The tailstock arm of a coil winding machine swings outward by 90° on two upright 30 mm pins, one 612 mm above the other, and this part holds the pins on the steel carriage, once below and once above each of the arm's two lugs. The pin's axis stands 47 mm in front of the carriage's face; each pin is pressed into the upper holder and fits freely in the lower one, and the arm's 40 mm plate ends 40 mm from the axis, with its outer face in line with it. Half of a 1,000 kg coil, 4.9 kN, hangs on the arm 625 mm from the pins, and the lowest holder carries all of that weight besides the arm's own; we need 32 a year for a clean indoor hall.

Four short brackets must hold two pins in one line and let a heavy arm swing past them. Each is plasma-cut from 50 mm S355, which welds well to the carriage. All four are bored to 30 mm in one line after welding, so the welds' distortion does not reach the pins.

The block is 70 mm wide and reaches 35 mm beyond the pin's axis. Its two outer corners are rounded to 34 mm, which keeps them within 35.4 mm of the axis. The arm's edge sweeps round at 40 mm, so it passes; a square corner would stand out 49.5 mm and stop the arm halfway.

The lowest block is loaded hardest: 4.9 kN × 47 mm = 230 N m at the carriage, over a section modulus of 29 cm³, gives 8 MPa. That leaves ample room for the arm's own weight.

CAD program (OpenSCAD, mm):

```openscad
// Hinge knuckle.

$fn = 96;

RUNNER_45 = [60, 86, 139, 60, 60, 10];  // height, width, length, holes along and across, screw
TUBE_W = 250;
BED_X = 905;
BED_FRONT = BED_X - TUBE_W / 2;
BED_PAD_T = 8;
BED_SLIDE_X = BED_FRONT - BED_PAD_T - RUNNER_45[0];  // back of what slides on the bed
TAIL_CARRIAGE_T = 40;
TAIL_FRONT = BED_SLIDE_X - TAIL_CARRIAGE_T;
HINGE_X = 625;
HINGE_PIN_D = 30;
KNUCKLE_H = 50;
KNUCKLE_W = 70;
KNUCKLE_R = 34;

module outline() {
    half = KNUCKLE_W / 2;
    hull() {
        for (side = [-1, 1])
            translate([KNUCKLE_R - half, side * (half - KNUCKLE_R)])
                circle(r = KNUCKLE_R);
        translate([0, -half])
            square([TAIL_FRONT - HINGE_X, KNUCKLE_W]);
    }
}

difference() {
    linear_extrude(height = KNUCKLE_H, center = true)
        outline();
    cylinder(h = 2 * KNUCKLE_H, d = HINGE_PIN_D, center = true);
}
```
